- A 9.5 kg battery pack, 136 wide × 365 long × 158 mm high, its edges rounded to 4 mm, slides into a robot's base from the back. This part carries it and is drawn out by hand.
- Datum: pan top z = 0, centreline x = 0.
- Guides: two upright bars on the pan, 147 mm apart inside, 35 mm high.
- Rear stop: the pan's rear flange, 29 mm high, open between x = ±75. It has M5 threads at x = ±90, z = 16.
- The pack's rear face lies in the plane of that flange's outer face. Its front meets a fixed plug that pushes back with up to 100 N.
- The pack's length may vary by a few millimetres; it must not rattle.
- Two straps, 30 mm wide, cross the pack 100 mm either side of its middle and fix to this part 48 mm above the pack's underside.
- Braking pushes the pack forward with about 70 N.
- Quantity: 200 a year.

The pack needs a floor, two sides and a stop at each end, all of which fold up from one sheet. I use 3 mm aluminium 5052-H32, laser-cut, bent and powder coated.

The outside is 146 mm wide, so it runs between the guides with 0.5 mm a side. Inside there are 140 mm for the 136 mm pack. The sides rise 55 mm above the floor, enough for the straps' M3 threads at 48 mm.

The end stops stand 369 mm apart, 4 mm more than the pack. A foam pad in that play keeps the pack against the rear stop, which also takes the plug's push.

Above its bend the rear stop widens to 204 mm. It overlaps the pan's flange by 27 mm a side and takes the two M5 screws. A hand pulls the drawer out by this flange, so its cut edges are broken before coating.

The part in CadQuery (millimetres):

```python
"""Battery tray. A drawer; its floor's top lies on z = 0, and its rear flange is screwed to the pan's."""

import cadquery as cq

PAN_Z = 25
PAN_T = 3
PAN_TOP = PAN_Z + PAN_T
BATTERY_SIZE = (136, 365, 158)
BAY_T, BAY_W, BAY_SIDE, BAY_STOP, BAY_FRONT, BAY_SCREW_X, BAY_SCREW_Z = 3, 146, 58, 25, (204, 46), 90, 44  # battery tray
STRAP_Y = 100
STRAP_SCREW_Z = 48
BAY_PLAY = 4
CLEAR = {3: 3.4, 4: 4.5, 5: 5.5, 6: 6.6, 8: 9, 10: 10.5}


def pair(x, y):
    """Left, then right."""
    return [(x, y), (-x, y)]


def flange(middle, outward, length, height, thick):
    """A flange bent square up off a plate. middle lies where the bend begins, on the face that is inside the bend."""
    along = cq.Vector(*outward).cross(cq.Vector(0, 0, 1))
    return (
        cq.Workplane(cq.Plane(origin=middle, xDir=outward, normal=along))
        .moveTo(-1, -thick)
        .lineTo(0, -thick)
        .tangentArcPoint((2 * thick, 2 * thick))
        .lineTo(2 * thick, height - thick)
        .lineTo(thick, height - thick)
        .lineTo(thick, thick)
        .tangentArcPoint((-thick, -thick))
        .lineTo(-1, 0)
        .close()
        .extrude(length / 2, both=True)
    )


x, y = BAY_W / 2 - 2 * BAY_T, BATTERY_SIZE[1] / 2 - BAY_T
tray = cq.Workplane("XY", origin=(0, -BAY_PLAY / 2, -BAY_T)).box(
    2 * x, 2 * y + BAY_PLAY, BAY_T, centered=(True, True, False)
)
for i, end in ((-1, -y - BAY_PLAY), (1, y)):
    tray = tray.union(flange((i * x, 0, 0), (i, 0, 0), 2 * (y - 15), BAY_SIDE, BAY_T))
    tray = tray.union(flange((0, end, 0), (0, i, 0), 2 * (x - 10), BAY_STOP, BAY_T))

front = (
    cq.Workplane("XZ", origin=(0, y + 2 * BAY_T, 2 * BAY_T))
    .moveTo(0, BAY_FRONT[1] / 2)
    .rect(*BAY_FRONT)
    .extrude(BAY_T)
    .edges("|Y")
    .fillet(4)
)
screws = (
    cq.Workplane("XZ", origin=(0, y + 2 * BAY_T, 2 * BAY_T))
    .pushPoints(pair(BAY_SCREW_X, BAY_SCREW_Z - PAN_TOP - 3 * BAY_T))
    .circle(CLEAR[5] / 2)
    .extrude(BAY_T)
)
tray = tray.union(front.cut(screws))

strap_screws = (
    cq.Workplane("YZ")
    .pushPoints(pair(STRAP_Y, STRAP_SCREW_Z))
    .circle(3 / 2)
    .extrude(BAY_W, both=True)
)
result = tray.cut(strap_screws)
```
